A rover wheel is steered by a worm. We need the block that carries one bearing of that worm; the same block, turned round, must serve the other end.

Datum: the base plate's top is z = 0; the worm's axis runs along x at z = 26, y = 0, with its middle at x = 0.

- Bearing: angular contact, 10 × 22 × 6 mm, inner face at x = 23. The worm's shaft, up to 10 mm, may pass right through.
- Base plate: M4 threads at x = 38, y = ±9.
- The worm wheel turns about a vertical axis at x = 0, y = 53. It is 91 mm in diameter and 10 mm thick, level with the worm.
- A cover ends the room at x = 47.4. On the side away from the worm wheel, its wall stands at y = -13.4 for the first 4 mm above the plate.
- Thrust: 1,030 N along the worm, outward, at peak steering torque.
- 24 a year, in a greased, closed housing.

The thrust pushes outward, 26 mm above the plate, and tries to tip the block over its outer edge. I therefore make it an L with its foot pointing outward, so that the heel lies beyond the two screws and they stay in reach. It is milled from 6061-T6 in two set-ups, and the bearing seat is bored.

The upright is 9 mm thick: 6 mm of seat and a 3 mm lip with an 18 mm hole, which takes the thrust and lets the shaft through. Just above the 9 mm foot, bending is 1,030 × 17 / 351 mm³ = 50 MPa.

The worm wheel and the cover set the width. At 26 mm the block's corner stands 46.1 mm from the wheel's axis, 0.6 mm clear of its rim; at 28 mm it would strike. That leaves 2 mm of wall at each side of the bearing. The foot ends at x = 46.5, inside the cover, and its side stands 0.4 mm clear of the cover's wall.

The part in OpenSCAD (millimetres):

```openscad
// Worm block. Heights count from the floor: the base plate's top, z = 0 in the brief, is z = 423 here.

$fn = 96;
eps = 0.01;

CLEAR_4 = 4.5;
TIGHT = 0.02;
WORM_SEAT = 22 - TIGHT / 2;
BASE_TOP = 423;
WORM_Z = 449;
WORM_SPAN = 23;
BLOCK_FOOT = 9;
BLOCK_BOLTS = [[38, -9], [38, 9]];

// A through bore along +z, open at both ends.
module bore(d, depth) {
    translate([0, 0, -eps])
        cylinder(d = d, h = depth + 2 * eps);
}

// A fitted bore with its lead-in.
module seat(d, depth, lead = 0.6) {
    translate([0, 0, -eps])
        cylinder(d = d, h = depth + eps);
    translate([0, 0, -eps])
        cylinder(r1 = (d + 1) / 2 + eps, r2 = (d + 1) / 2 - lead, h = lead + eps);
}

module pillow() {
    difference() {
        translate([0, 13, 0])
            rotate([90, 0, 0])
                linear_extrude(26)
                    polygon([
                        [WORM_SPAN, BASE_TOP],
                        [46.5, BASE_TOP],
                        [46.5, BASE_TOP + BLOCK_FOOT],
                        [32, BASE_TOP + BLOCK_FOOT],
                        [32, WORM_Z + 14],
                        [WORM_SPAN, WORM_Z + 14]
                    ]);

        translate([WORM_SPAN, 0, WORM_Z])
            rotate([0, 90, 0]) {
                seat(WORM_SEAT, 6);
                bore(18, 32 - WORM_SPAN);
            }

        for (p = BLOCK_BOLTS)
            translate([p[0], p[1], BASE_TOP])
                bore(CLEAR_4, BLOCK_FOOT);
    }
}

pillow();
```
